Four 6 mm leads run through an aluminium pipe inside a robot's forearm, which rolls by ±170°. At the pipe's far end a fitting must hold the rubber grommet that grips them. The pipe is 75 mm outside and 70 mm inside. The grommet is a disc 70 mm across and 6 mm thick, and a steel ring, 92 mm across with a 62 mm opening, presses on its rim through four M4 × 8 screws on an 81 mm circle. During assembly the forearm slides over pipe and fitting, and its neck is 134 mm high inside at the narrowest. The load is only the twist and pull of the leads. Plan for 300 a year.

The pipe's wall is 2.5 mm, too thin to hold M4 threads, so a separate head brings the flange. It is aluminium like the pipe, turned from hollow bar and glued in.

The spigot is 69.7 mm across and 12 mm long. That leaves 0.15 mm for glue all round and about π × 70 × 12 = 2,600 mm² of bond, ample for four leads.

The flange matches the ring at 92 mm and is 9 mm thick. Its seat is 68 mm across and 5 mm deep, smaller than the grommet both ways: the ring squeezes the rubber by 1 mm, and the rim closes it round the leads. Below the seat a 62 mm bore leaves a 3 mm ledge. The bore's inner mouth has a 2 mm chamfer, because the leads move there as the forearm rolls. The M4 threads go right through the flange.

The part in FreeCAD (millimetres):

```python
"""Pipe head."""

import math
import FreeCAD as App
import Part
from FreeCAD import Vector


def polar(radius, angle, x=0, y=0):
    return x + radius * math.cos(math.radians(angle)), y + radius * math.sin(math.radians(angle))


def ring(d, count, start=0):
    return tuple(polar(d / 2, start + 360 * k / count) for k in range(count))


STOCK = 3  # how far outside the face a hole's cutter starts
GLUE_GAP = 0.3  # on the diameter of a glued seat
LEAD_PIPE = (75, 70, 300)
PIPE_HEAD = (LEAD_PIPE[1] - GLUE_GAP, 62, 92, 9, 12)
GROMMET_SEAT = 5
J4_GROMMET = (68, PIPE_HEAD[1], 2)


def turned(profile):
    """Revolves corners (radius, z) about z."""
    points = [Vector(x, 0, z) for x, z in profile]
    face = Part.Face(Part.makePolygon(points + points[:1]))
    return face.revolve(Vector(0, 0, 0), Vector(0, 0, 1), 360)


C = 0.5  # chamfer on small edges


def pipe_head_profile():
    """Its spigot stands on z = 0, and the J4 grommet sits in its flange below."""
    (r, inner, flange), (thick, length), seat = (d / 2 for d in PIPE_HEAD[:3]), PIPE_HEAD[3:], J4_GROMMET[0] / 2
    outside = [(flange - C, -thick), (flange, C - thick), (flange, 0), (r, 0), (r, length - C), (r - C, length)]
    return outside, [(inner + 2, length), (inner, length - 2), (inner, GROMMET_SEAT - thick), (seat, GROMMET_SEAT - thick), (seat, C - thick), (seat + C, -thick)]


# M4 threads through the flange, at full diameter
thick = PIPE_HEAD[3]
PIPE_HEAD_HOLES = [
    Part.makeCylinder(4 / 2, thick + 2 * STOCK, Vector(x, y, -thick - STOCK))
    for x, y in ring(81, 4)
]

outside, inside = pipe_head_profile()
result = turned(outside + inside).cut(PIPE_HEAD_HOLES)
Part.show(result)
```
